A toy's neck is made of two halves that close over two flat hinge blades. This is the right half. Lengths run up from the lower pivot, and widths out from the middle plane.

- The left half has two 3.55 mm journals, 13 mm apart, which end 1.3 mm right of the middle. From each a 2.6 mm peg goes on to 3.8 mm.
- Both blades are 2.5 mm thick and centred. They must turn freely between the halves.
- The lower blade has a 6.2 mm radius about its pivot, the upper one 2.9 mm.
- Beyond the upper blade its arm widens, 3.15 mm from the upper pivot.
- The body's deck lies 4.2 mm under the lower pivot.
- Pull on the neck: up to 25 N, shared by both halves.
- Closed by hand, no glue; 200,000 a year.

The half is an ABS cheek, 2.5 mm thick, that starts 1.3 mm from the middle and so clears each blade by 0.05 mm. Between the two blades, from 6.4 to 9.5 mm up, a block reaches the middle plane and meets the other half. That sets the gap, so squeezing the neck doesn't clamp the hinges.

Two holes with three crush ribs each grip the pegs. The ribs are narrow and give before the wall round them does. The lower peg ends 3.8 mm out. With the hole's floor there too, a peg moulded 0.05 mm too long would hold the blocks apart by as much. So the hole goes 0.2 mm deeper, to 4.0 mm; 0.8 mm of floor remains under the hollow boss.

The upper end has a 3.0 mm radius, just inside the point where the arm widens, and the lower end 2.8 mm. A 25 N pull puts 12.5 N on this half. At the lower hole, (5.6 - 2.65) × 2.5 = 7.4 mm² carry it at 1.7 MPa.

Outside are a hollow 5 mm boss at the lower pivot, two small lugs beside it and two shallow pockets. All of it draws straight from a two-part mould.

The model, in FreeCAD:

```python
"""Right neck."""

import math
import FreeCAD as App
import Part
from FreeCAD import Vector

SLIP = 0.05  # a pin is this much smaller than its hole
CRUSH = (0.1, 0.14)  # tight on the diameter, width
RIBS = (3, 2.7)  # count, greatest length
PLAY = 0.2  # running clearance
LEAD = 0.2  # chamfer at a hole's mouth
TIP = 0.4  # length of the ramp on a crush rib
DRAFT = 1
DEEP_DRAFT = 0.5  # on tall ribs and posts
NECK_LENGTH = 13
BLADE = 2.5
NECK_RELIEF = BLADE / 2 + 0.05
NECK_HALF = 3.8
NECK_R = (2.8, 3)  # lower and upper end
NECK_PEG = 2.6  # beyond the journal, in the right half
PEG_ROOM = 0.2  # at the lower peg's end; the upper hole is open there
NECK_BOSS = (5, 7.5)  # diameter, reach
NECK_LUG = (1.2, 3.3, 50, 5.6)  # width, radius and angle to each side of the lower pivot, reach
NECK_DISC_R = 6.2
EYE = 2.9  # outer radius

Z = Vector(0, 0, 1)


def slope(length, angle):
    return length * math.tan(math.radians(angle))


def line(a, b):
    return Part.LineSegment(a, b).toShape()


def half_circle(a, b):
    """Counter-clockwise from a to b."""
    return Part.Arc(a, (a + b) * 0.5 + (b - a).cross(Z) * 0.5, b).toShape()


def drafted(outline, z0, z1, draft=DRAFT, arcs=()):
    """The outline extruded from z0 to z1, up or down, narrowing by the draft.

    The corners run counter-clockwise; a half circle starts at each corner numbered in arcs.
    """
    inset, rise = slope(abs(z1 - z0), draft), Vector(0, 0, z1 - z0)
    base = [Vector(x, y, z0) for x, y in outline]
    count = len(base)

    # inward normals at the start and end of each side
    normals = []
    for i, a in enumerate(base):
        along = (base[(i + 1) % count] - a).normalize()
        normals.append((along, along * -1) if i in arcs else (Z.cross(along), Z.cross(along)))

    # each corner at z1: where one side ends and the next one starts
    ends = []
    for i, p in enumerate(base):
        before, after = normals[i - 1][1], normals[i][0]
        if before.cross(after).z < -1e-6:
            ends.append((p + rise + before * inset, p + rise + after * inset))
        else:
            corner = p + rise + (before + after) * (inset / (1 + before.dot(after)))
            ends.append((corner, corner))

    walls, first, last = [], [], []
    for i, a in enumerate(base):
        b = base[(i + 1) % count]
        before, after = normals[i - 1][1], normals[i][0]
        a1, b1 = ends[i][1], ends[(i + 1) % count][0]
        if before.cross(after).z < -1e-6:
            # an inner corner opens into a slender cone
            middle = a + rise + (before + after).normalize() * inset
            last.append(Part.Arc(ends[i][0], middle, a1).toShape())
            walls.append(line(a, a1).revolve(a, Z, math.degrees(before.getAngle(after))))
        if i in arcs:
            first.append(half_circle(a, b))
            last.append(half_circle(a1, b1))
            walls.append(line(a, a1).revolve((a + b) * 0.5, Z, 180))
        else:
            first.append(line(a, b))
            last.append(line(a1, b1))
            walls.append(Part.Face(Part.makePolygon([a, b, b1, a1, a])))
    caps = [Part.Face(Part.Wire(first)), Part.Face(Part.Wire(last))]
    return Part.makeSolid(Part.Shell(walls + caps))


def turned(*profile):
    """A round body through (radius, z) corners, closed along the z axis."""
    corners = [(0, profile[0][1]), *profile, (0, profile[-1][1]), (0, profile[0][1])]
    face = Part.Face(Part.makePolygon([Vector(r, 0, z) for r, z in corners]))
    return face.revolve(Vector(0, 0, 0), Z, 360)


def post(r, z0, z1, draft=DRAFT):
    return turned((r, z0), (r - slope(abs(z1 - z0), draft), z1))


def blind_hole(z0, z1, d):
    """A hole from its mouth at z0 up to z1, with a lead-in at the mouth."""
    r = d / 2
    return turned((r + LEAD, z0), (r, z0 + LEAD), (r, z1))


def crush_ribs(z0, z1, pin, crush):
    """Ribs along the last part of a hole from z0 up to z1, each with a ramp; they hold a pin that measures this much across."""
    (count, longest), (tight, width) = RIBS, crush
    crest, root = (pin - tight) / 2, pin / 2 + LEAD
    start, arc = z1 - min(longest, z1 - z0 - LEAD - SLIP), math.degrees(width / crest)
    profile = [(root, start), (pin / 2 + SLIP, start), (crest, start + TIP), (crest, z1), (root, z1), (root, start)]
    face = Part.Face(Part.makePolygon([Vector(r, 0, z) for r, z in profile]))
    ribs = []
    for k in range(count):
        placed = face.rotated(Vector(0, 0, 0), Z, 30 + k * 360 / count - arc / 2)
        ribs.append(placed.revolve(Vector(0, 0, 0), Z, arc))
    return ribs


def ribbed(z0, z1, pin, crush=CRUSH):
    """A blind hole from z0 to z1 that holds a pin of this diameter on crush ribs."""
    cutter = blind_hole(z0, z1, pin + SLIP)
    for rib in crush_ribs(z0, z1, pin, crush):
        cutter = cutter.cut(rib)
    return cutter


def neck_half():
    """Up +y from the lower pivot; z = 0 is the joint with the other half."""
    (low, high), relief, (boss, reach), (lug, lug_r, lug_angle, lug_reach) = NECK_R, NECK_RELIEF, NECK_BOSS, NECK_LUG
    wide = high + 0.5
    outline = [
        (-low, 0), (low, 0), (low, 6), (wide, 7), (wide, 9.6), (high, 10.6), (high, NECK_LENGTH),
        (-high, NECK_LENGTH), (-high, 10.6), (-wide, 9.6), (-wide, 7), (-low, 6),
    ]
    y0, y1 = NECK_DISC_R + PLAY, NECK_LENGTH - EYE - 0.6
    x0 = low + (wide - low) * (y0 - 6)  # on the flank between y = 6 and 7
    block = [(-x0, y0), (x0, y0), (wide, 7), (wide, y1), (-wide, y1), (-wide, 7)]

    half = drafted(outline, relief, NECK_HALF, arcs=(0, 6))
    parts = [drafted(block, relief, 0)]
    for s in (1, -1):
        angle = math.radians(90 + s * lug_angle)
        out = Vector(math.cos(angle), math.sin(angle), 0)
        side = Z.cross(out) * (lug / 2)
        inner, outer = out * (boss / 2), out * lug_r
        slot = [(p.x, p.y) for p in (inner - side, outer - side, outer + side, inner + side)]
        parts.append(drafted(slot, relief, lug_reach, DEEP_DRAFT, arcs=(1, 3)))
    parts.append(turned((boss / 2, NECK_HALF), (boss / 2 - 0.06, reach - 0.3), (boss / 2 - 0.36, reach)))
    for part in parts:
        half = half.fuse(part)
    half = half.removeSplitter()

    half = half.cut(post(1.5, reach, NECK_HALF + 1))
    for y in (5.2, 8.2):
        half = half.cut(Part.makeBox(3.2, 1.8, 1.2, Vector(-1.6, y - 0.9, NECK_HALF - 1.2)))
    return half


half = neck_half()
hole = ribbed(NECK_RELIEF, NECK_HALF + PEG_ROOM, NECK_PEG)
for y in (0, NECK_LENGTH):
    half = half.cut(hole.translated(Vector(0, y, 0)))

result = half.removeSplitter().mirror(Vector(0, 0, 0), Z)
Part.show(result)
```
